A motor's holding brake grips a flat disc, and this hub ties that disc to the shaft while letting it slide. Taking the shaft's shoulder as datum, the hub's seat is 17.03 mm in diameter and runs 13 mm back to the shaft's end; a 5 mm wide, 10 mm long key is centred on it and stands 2 mm proud. The disc's toothed middle lies between 6.4 and 10.6 mm from the shoulder and is pushed on from the rear, unseen. Surrounding brake parts have bores of 36 mm or more. The brake slips at no more than 18 N m, and the hub must not creep along the shaft at up to 120 °C. One goes in each of 20,000 motors a year.

Teeth and a keyway in one short piece suit pressing and sintering, so only the bore and the lead-in need cutting.

Twelve teeth, 34 mm over the tips and 29 mm at the roots, share the load: 18 N m at about 15.75 mm is 1,140 N, or 95 N a tooth. The tips clear the 36 mm bores by 1 mm.

The bore is ground to 17 mm, nominally 0.03 mm tight on its seat, since only this fit keeps the hub from moving rearward. The keyway lies under a tooth, where the wall is thickest, and clears the key's top by 0.3 mm.

The rear ends of the teeth are turned to a 45° cone, 2.3 mm deep, which gathers the disc. Full teeth begin 10.7 mm from the shoulder, just behind the disc's middle.

The part in build123d (millimetres):

```python
"""Brake hub. The teeth end in a cone, which gathers the friction disc."""

import math
from build123d import *

KEY_W = 5
HUB_BORE, HUB_L, HUB_ROOT, HUB_TIP, HUB_TEETH = 17, 13, 29, 34, 12
HUB_LEAD_IN = 2.3
HUB_KEYWAY = 2.3


def polar(radius, angle):
    return radius * math.cos(math.radians(angle)), radius * math.sin(math.radians(angle))


def swung(corners, angle):
    """Corners (x, y, radius) turned about the axis."""
    c, s = polar(1, angle)
    return [(x * c - y * s, x * s + y * c, r) for x, y, r in corners]


def all_round(corners, count):
    return [corner for k in range(count) for corner in swung(corners, k * 360 / count)]


def mirrored(corners):
    """The upper half of an outline, closed by its mirror image in the x axis."""
    return [(x, -y, r) for x, y, r in reversed(corners)] + corners


def rounded(corners):
    """A sketch from corners (x, y, radius)."""
    with BuildSketch() as outline:
        Polygon(*[corner[:2] for corner in corners], align=None)
        for radius in sorted({r for _, _, r in corners if r}):
            spots = [(x, y) for x, y, r in corners if r == radius]
            fillet([v for v in outline.vertices() if any(math.dist((v.X, v.Y), s) < 1e-4 for s in spots)], radius)
    return outline.sketch


def section(profile):
    """A half section (radius, z), to be revolved about z."""
    with BuildSketch(Plane.XZ) as half:
        with BuildLine():
            Polyline(*profile, close=True)
        make_face()
    return half.sketch


def hub_teeth(play=0.0):
    """The spline's outline, with the same play all round."""
    with BuildSketch() as teeth:
        add(rounded(all_round(mirrored([(HUB_TIP / 2, 1.4, 0.6), (HUB_ROOT / 2, 2.2, 0.6)]), HUB_TEETH)))
        if play:
            offset(amount=play)
    return teeth.sketch


def hub_bore(diameter):
    with BuildSketch() as bore:
        Circle(diameter / 2)
        Rectangle(KEY_W + 0.03, HUB_BORE / 2 + HUB_KEYWAY, align=(Align.CENTER, Align.MIN))
    return bore.sketch


HUB_CONE = [(HUB_TIP / 2 - HUB_LEAD_IN, -HUB_L), (HUB_TIP / 2 + 0.5, HUB_LEAD_IN + 0.5 - HUB_L)]


def brake_hub_blank(stock=0.0):
    with BuildPart() as blank:
        with BuildSketch():
            add(hub_teeth())
            add(hub_bore(HUB_BORE - 2 * stock), mode=Mode.SUBTRACT)
        extrude(amount=-HUB_L)
    return blank.part


with BuildPart() as hub:
    add(brake_hub_blank())
    revolve(section([*HUB_CONE, (HUB_CONE[1][0], -HUB_L)]), Axis.Z, mode=Mode.SUBTRACT)

result = hub.part
```
